- Protects a quadcopter's FPV camera, sets its tilt, and carries an action camera above it.
- Datum: middle of the flight boards at ground level; y toward the tail, z up.
- Two 4 mm standoffs at (±10, -37.5), from z = 4 to 29, locate it.
- A plate at z = 29 to 31 begins at y = -41.3 and closes over the standoffs.
- FPV camera: 20 mm wide, 23 mm high, M2 side screws, some with two a side 16 mm apart. Tilt 15 to 30 degrees up.
- Action camera: foot with two 3 mm fingers and an M5 cross bolt; 13 N at full throttle.
- A bumper's tongue, 12.4 mm wide with its top at z = 7, lies under the front, on a plate at z = 2 to 4 that also carries the standoffs. The tongue has a 4.8 mm hole at y = -67.4, where an M2 x 6 screw comes up from under the plate.
- Crashes nose first. Yearly need: 400.

One print does all three jobs, which saves joints at the place that hits first. PA12 powder printing makes the enclosed camera bay and the prongs without moulds.

Two cheeks of 2.2 mm stand either side of a 20.4 mm bay. The M2 screws through them are both pivot and clamp, and curved slots serve cameras with two screws a side, from 12 to 36 degrees. An oval rim with a 2.3 mm wall surrounds the lens.

Sleeves with 4.4 mm bores slide down the standoffs, and the plate above keeps them there. The action camera's fingers enter two 3.3 mm gaps between three prongs. The prongs flare into the cheeks, and a beam across the bay's roof supports their heel.

At the nose a 4.4 mm spigot takes a thread-forming screw. It stops 0.2 mm short of the plate below, so the screw clamps the bumper's tongue.

CAD program (FreeCAD, mm):

```python
"""Camera hood. Oval lens guard, two cheeks on the front standoffs, and the three-prong lug, in one print."""

import math
import FreeCAD as App
import Part
from FreeCAD import Vector

PLATE_T = 2  # the frame's bottom, middle and top plates
ARM_T = 4
BAY_H = 19  # free height over the middle plate
Z_BOTTOM = 2  # underside of the bottom plate, on which the hood stands
Z_ARM = Z_BOTTOM + PLATE_T
Z_MIDDLE = Z_ARM + ARM_T
Z_DECK = Z_MIDDLE + PLATE_T
Z_TOP = Z_DECK + BAY_H
Z_ROOF = Z_TOP + PLATE_T
EDGE_BREAK = 0.3  # lead-in and edge chamfers
M2_CLEAR = 2.2
M5_CLEAR = 5.3
CAMERA_W = 20  # 20 mm FPV cameras, and 19 mm ones with a shim on each side
FRONT_POST = (10, -37.5)
NOSE_SCREW_Y = -67.4
TOP_NOSE_Y = -41.3
POST_D = 4
FRONT_POST_L = Z_TOP - Z_ARM
PLAY = 0.2  # a side, between a print and what it is pushed onto
M2_PRINTED = M2_CLEAR + PLAY
SLEEVE_R = 3.1  # round a standoff
SOFT_EDGE = 0.6  # radius on exposed edges
OVERLAP = 1  # the cut for the camera's sweep begins twice this below z = 29, so that it opens into the bay
HOOD_W = 24.8
LENS_CENTRE, LENS_TILT = (-64.8, 23.6), 24  # y, z of the rim's face, and how far it looks up
RIM_W, RIM_H, RIM_WALL, RIM_DEPTH = 22.4, 32.2, 2.3, 5.2
LENS_DEPTH, LENS_STEP = 10, 1  # behind this depth the opening is narrower, which leaves a roof under the lug
COLLAR_DROP = 19.4  # from the rim's centre to the collar's lowest point
CHEEK_TOE_Y, CHEEK_SHOULDER_Y = -71.9, -56
HOOD_REAR_Y = TOP_NOSE_Y - 2 * PLAY  # what stands above the top plate ends here
BAY_FRONT_Y = -64.4
CAMERA_BAY = [(BAY_FRONT_Y, 0), (BAY_FRONT_Y, 13), (-55, Z_TOP), (-46.5, Z_TOP), (-42.2, 25), (-35, 25), (-35, 0)]
PIVOT_BACK, PIVOT_DROP = 12.4, 0.9  # camera's side screws, behind the rim's face and under its centre
CAMERA_SWEEP_R, CAMERA_CORNER_R = 12.6, 3  # room under the roof for a 23 mm high HD camera as it tilts
TILT_SLOT_R, TILT_SLOT_ARC = 8, 24  # for cameras with two screws a side, 16 apart
LUG_Y, LUG_Z = -47.7, 39.3  # M5 cross bolt of the action camera mount
LUG_W, PRONG_T, PRONG_GAP = 18, 2.8, 3.3
LUG = [(HOOD_REAR_Y, Z_TOP, 0), (HOOD_REAR_Y, 40.3, 9), (-46, 44.3, 0), (-49.4, 44.3, 0), (-53.7, 41.3, 9), (-56.6, 34.5, 0), (-57, Z_TOP, 0)]  # y, z
LUG_SWING_R = 7.6  # room for the action camera's fingers
SADDLE_R = 9  # dip in the cheeks for the thumb screw
LUG_FLARE = [(HOOD_W / 2, Z_TOP, 0), (HOOD_W / 2, 30.5, 0), (9.5, Z_ROOF, 3), (LUG_W / 2, 34.5, 0)]  # from cheek to prong: x, z
NOSE_PILOT, NOSE_PILOT_DEPTH = 1.7, 4.3  # the nose screw forms its own thread
SPIGOT_D = 4.4  # carries that thread down through the bumper's tongue
CHIN_TOP = 5.5
TONGUE_W, TONGUE_TOP = 12.4, 7  # in the hood's collar
TONGUE_END = -61.8
TONGUE = [(-69.9, CHIN_TOP), (-68.7, TONGUE_TOP), (BAY_FRONT_Y, TONGUE_TOP), (TONGUE_END, CHIN_TOP)]  # its hump behind the collar's lip: y, z
HORN_END = -82.5


def outline(corners):
    """A face through corners (x, y, radius)."""
    points = [Vector(x, y, 0) for x, y, r in corners]
    bends = []
    for i, (x, y, r) in enumerate(corners):
        p = points[i]
        if not r:
            bends.append((p, None, p))
            continue
        a = (points[i - 1] - p).normalize()
        b = (points[(i + 1) % len(points)] - p).normalize()
        half = a.getAngle(b) / 2
        reach = r / math.tan(half)
        middle = p + (a + b).normalize() * (r / math.sin(half) - r)
        bends.append((p + a * reach, middle, p + b * reach))
    edges = []
    for i, (start, middle, end) in enumerate(bends):
        edges.append(Part.LineSegment(bends[i - 1][2], start).toShape())
        if middle:
            edges.append(Part.Arc(start, middle, end).toShape())
    return Part.Face(Part.Wire(edges))


def polygon(points):
    """A face through points (x, y)."""
    corners = [Vector(x, y, 0) for x, y in points]
    return Part.Face(Part.makePolygon(corners + corners[:1]))


def across(profile, w):
    """Stands a profile drawn in y, z upright and extrudes it by w to both sides."""
    profile.Placement = App.Placement(Vector(-w, 0, 0), App.Rotation(Vector(1, 1, 1), 120))
    return profile.extrude(Vector(2 * w, 0, 0))


def cross_hole(r, y, z):
    return Part.makeCylinder(r, 2 * HOOD_W, Vector(-HOOD_W, y, z), Vector(1, 0, 0))


def both_sides(half):
    """The corners of a right half, and their mirror images on the left."""
    return half + [(-x, y, r) for x, y, r in reversed(half) if x]


def pair(x, y):
    return [(x, y), (-x, y)]


def oval(height, width, depth, y=0):
    """An upright slot, sunk from the rim's face; y is its centre."""
    r = width / 2
    low, high = y - height / 2 + r, y + height / 2 - r
    wire = Part.Wire([
        Part.LineSegment(Vector(r, low, 0), Vector(r, high, 0)).toShape(),
        Part.Arc(Vector(r, high, 0), Vector(0, high + r, 0), Vector(-r, high, 0)).toShape(),
        Part.LineSegment(Vector(-r, high, 0), Vector(-r, low, 0)).toShape(),
        Part.Arc(Vector(-r, low, 0), Vector(0, low - r, 0), Vector(r, low, 0)).toShape(),
    ])
    solid = Part.Face(wire).extrude(Vector(0, 0, -depth))
    solid.Placement = face
    return solid


def arc_slot(centre, radius, start, size, width):
    """A face along an arc, with round ends."""
    def polar(r, angle):
        return Vector(r * math.cos(math.radians(angle)), r * math.sin(math.radians(angle)), 0)

    w = width / 2
    middle, end = start + size / 2, start + size
    outer, inner = radius + w, radius - w
    arcs = [
        (polar(outer, start), polar(outer, middle), polar(outer, end)),
        (polar(outer, end), polar(radius, end) + polar(w, end + 90), polar(inner, end)),
        (polar(inner, end), polar(inner, middle), polar(inner, start)),
        (polar(inner, start), polar(radius, start) + polar(w, start - 90), polar(outer, start)),
    ]
    return Part.Face(Part.Wire([Part.Arc(*[centre + p for p in arc]).toShape() for arc in arcs]))


def sleeve_bores(post, bottom, top):
    """What a print's two sleeves leave free for their standoffs, with a lead-in at the lower end."""
    r = POST_D / 2 + PLAY
    bores = []
    for x, y in pair(*post):
        lead_in = Part.makeCone(r + EDGE_BREAK, r, EDGE_BREAK, Vector(x, y, bottom))
        bore = Part.makeCylinder(r, top - bottom - EDGE_BREAK, Vector(x, y, bottom + EDGE_BREAK))
        bores.append(bore.fuse(lead_in))
    return bores


def camera_sweep(pivot):
    """What the camera's upper corners sweep in the hood's roof."""
    sweep = Part.makeCylinder(CAMERA_SWEEP_R, CAMERA_W, Vector(0, 0, -CAMERA_W / 2))
    sweep = sweep.makeFillet(CAMERA_CORNER_R, [e for e in sweep.Edges if isinstance(e.Curve, Part.Circle)])
    sweep.Placement = App.Placement(pivot, App.Rotation(Vector(0, 1, 0), 90))
    return sweep.common(Part.makeBox(HOOD_W, HOOD_W, HOOD_W, Vector(-HOOD_W / 2, CHEEK_SHOULDER_Y, Z_TOP - 2 * OVERLAP)))


face = App.Placement(Vector(0, *LENS_CENTRE), App.Rotation(Vector(1, 0, 0), 90 - LENS_TILT))
pivot = face.multVec(Vector(0, -PIVOT_DROP, -PIVOT_BACK))
post_y = FRONT_POST[1]
tilt_slots = [
    arc_slot(Vector(pivot.y, pivot.z, 0), TILT_SLOT_R, middle - LENS_TILT - TILT_SLOT_ARC / 2, TILT_SLOT_ARC, M2_PRINTED)
    for middle in (90, 270)
]

# cheeks and roof
hood = across(polygon([(CHEEK_TOE_Y, Z_ARM), (post_y, Z_ARM), (post_y, Z_TOP), (HOOD_REAR_Y, Z_TOP), (HOOD_REAR_Y, Z_ROOF), (CHEEK_SHOULDER_Y, Z_ROOF)]), HOOD_W)
hood = hood.cut(cross_hole(SADDLE_R, LUG_Y, LUG_Z))

# round collar
hood = hood.common(oval(3 * RIM_H, HOOD_W, 2 * RIM_H, 3 * RIM_H / 2 - COLLAR_DROP))

# rim
hood = hood.fuse(oval(RIM_H, RIM_W, RIM_DEPTH)).removeSplitter()

# lug
hood = hood.fuse(across(outline(LUG), LUG_W / 2)).removeSplitter()

# its foot flares into the saddle
flare = outline(both_sides(LUG_FLARE))
flare.Placement = App.Placement(Vector(0, HOOD_REAR_Y, 0), App.Rotation(Vector(1, 0, 0), 90))
hood = hood.fuse(flare.extrude(Vector(0, CHEEK_SHOULDER_Y - HOOD_REAR_Y, 0))).removeSplitter()

# camera bay, open below and behind
hood = hood.cut(across(polygon(CAMERA_BAY), CAMERA_W / 2 + PLAY))
hood = hood.cut(camera_sweep(pivot))

# lens opening
hood = hood.cut(oval(RIM_H - 2 * RIM_WALL, RIM_W - 2 * RIM_WALL, LENS_DEPTH))
hood = hood.cut(oval(RIM_H - 2 * (RIM_WALL + LENS_STEP), RIM_W - 2 * (RIM_WALL + LENS_STEP), RIM_H)).removeSplitter()
looks = face.Rotation.multVec(Vector(0, 0, 1))
rim_face = max(hood.Faces, key=lambda f: f.CenterOfMass.dot(looks))
hood = hood.makeFillet(SOFT_EDGE, rim_face.Edges)

# gaps between the prongs, open to the bay in front of the bolt
for side in (1, -1):
    diagonal = LUG_SWING_R * math.sqrt(0.5)
    front = Vector(LUG_Y - LUG_SWING_R, LUG_Z, 0)
    under = Vector(LUG_Y, LUG_Z - LUG_SWING_R, 0)
    front_foot = Vector(LUG_Y - LUG_SWING_R, Z_TOP, 0)
    under_foot = Vector(LUG_Y, Z_TOP, 0)
    swing = Part.Face(Part.Wire([
        Part.LineSegment(front_foot, front).toShape(),
        Part.Arc(front, Vector(LUG_Y + diagonal, LUG_Z + diagonal, 0), under).toShape(),
        Part.LineSegment(under, under_foot).toShape(),
        Part.LineSegment(under_foot, front_foot).toShape(),
    ]))
    gap = across(swing, PRONG_GAP / 2)
    hood = hood.cut(gap.translated(Vector(side * (PRONG_T + PRONG_GAP) / 2, 0, 0)))

# sleeves
for x, y in pair(*FRONT_POST):
    hood = hood.fuse(Part.makeCylinder(SLEEVE_R, FRONT_POST_L, Vector(x, y, Z_ARM)))
hood = hood.removeSplitter()
for bore in sleeve_bores(FRONT_POST, Z_ARM, Z_TOP):
    hood = hood.cut(bore)

# cross bolt, camera pivot and tilt slots
hood = hood.cut(cross_hole(M5_CLEAR / 2, LUG_Y, LUG_Z))
hood = hood.cut(cross_hole(M2_PRINTED / 2, pivot.y, pivot.z))
for slot in tilt_slots:
    hood = hood.cut(across(slot, HOOD_W))

# seat on the bumper's tongue, walled on both sides
seat = [(HORN_END, 0), (HORN_END, CHIN_TOP), *[(y - PLAY, z) for y, z in TONGUE[:2]], (TONGUE_END, TONGUE_TOP), (TONGUE_END, 0)]
hood = hood.cut(across(polygon(seat), TONGUE_W / 2 + PLAY))

# it ends short of the plate, so the screw clamps the tongue
spigot_foot = Vector(0, NOSE_SCREW_Y, Z_ARM + PLAY)
spigot = Part.makeCylinder(SPIGOT_D / 2, TONGUE_TOP - Z_ARM - PLAY, spigot_foot)
spigot = spigot.makeChamfer(EDGE_BREAK, [e for e in spigot.Edges if abs(e.CenterOfMass.z - spigot_foot.z) < 0.001])
hood = hood.fuse(spigot)
hood = hood.cut(Part.makeCylinder(NOSE_PILOT / 2, NOSE_PILOT_DEPTH, spigot_foot)).removeSplitter()

result = hood
Part.show(result)
```
